- Job: one of seven supports that carry a track frame beside the hull of a 300 kg tracked robot.
- Datum: the outer face of the hull's side, a 4 mm mild steel plate with a 13.5 mm hole at each support.
- The frame's inner plate is 8 mm thick. Its near face lies 81 mm out, and it has an 18 mm hole on the same axis. Another part fills the hole's outer 3 mm.
- An M12 bolt comes from outside through the frame. Its tip comes to 59 mm out.
- The support must locate the frame plate sideways, and the frame must come off for service.
- Load: the whole robot may rest on one track, 3 kN across the supports at the track's middle, 105 mm out. Assume that one support takes it all.
- Outdoors, in mud and water; the hull must stay tight.
- 840 a year.

The support is permanent at the hull and removable at the frame, so one end is for welding and the other is threaded.

- **Material and process:** S235 bar, which welds to the hull without special care. Every feature is round, so it is turned and tapped.
- **Hull end:** a 13.1 spigot, 3 long, centres it in the 13.5 hole and stays inside the 4 plate. The weld runs round the 30 body and closes the hole.
- **Body:** 30 across and 81 long. At the chamfered foot, 28 across, 3,000 × 105 / 2,155 = 146 MPa, less than two thirds of the 235 yield.
- **Frame end:** a 17.5 pilot, 4 long, enters half of the plate's thickness. The shoulder round it takes the clamping force.
- **Thread:** M12, 30 deep from the pilot's end, takes the bolt's 26 with 4 to spare. It is blind, so no water reaches the hull through it.

The model, in OpenSCAD:

```openscad
// Standoff.

$fn = 96;
eps = 0.01;

PITCH = 1.75;  // M12, metric coarse
CLEAR = 13.5;  // M12
HALF = 235;
TRACK_X = 340;
GAP = 32;  // between the frame plates
PLATE_T = 8;
PLATE_OUT = GAP / 2 + PLATE_T;
STANDOFF_L = TRACK_X - PLATE_OUT - HALF;
PILOT_HOLE = 18;
STANDOFF_PILOT = 4;

// Blind tapped hole, down from the origin; the tap drill goes three pitches deeper.
module tap(d, depth, pitch) {
    core = d - pitch;
    end = depth + 3 * pitch;
    rotate_extrude()
        polygon([
            [0, eps], [d / 2, eps], [d / 2, -depth],
            [core / 2, -depth], [core / 2, -end], [0, -end - 0.18 * core]
        ]);
}

// A round piece with both ends' edges chamfered: c1 at the bottom, c2 at the top.
module turned(d, z1, z2, c1 = 0, c2 = 0) {
    r = d / 2;
    rotate_extrude()
        polygon(concat(
            [[0, z1]],
            c1 > 0 ? [[r - c1, z1], [r, z1 + c1]] : [[r, z1]],
            c2 > 0 ? [[r, z2 - c2], [r - c2, z2]] : [[r, z2]],
            [[0, z2]]
        ));
}

// The seven of a side are welded in a jig that holds their pilots and shoulders where the frame's inner plate needs them
pilot = PILOT_HOLE - 0.5;
end = STANDOFF_L + STANDOFF_PILOT;

difference() {
    union() {
        turned(CLEAR - 0.4, -3, 1, c1 = 0.5);
        turned(30, 0, STANDOFF_L, c1 = 1, c2 = 1);
        turned(pilot, STANDOFF_L - 1, end, c2 = 1);
    }
    translate([0, 0, end]) tap(12, 30, PITCH);
}
```
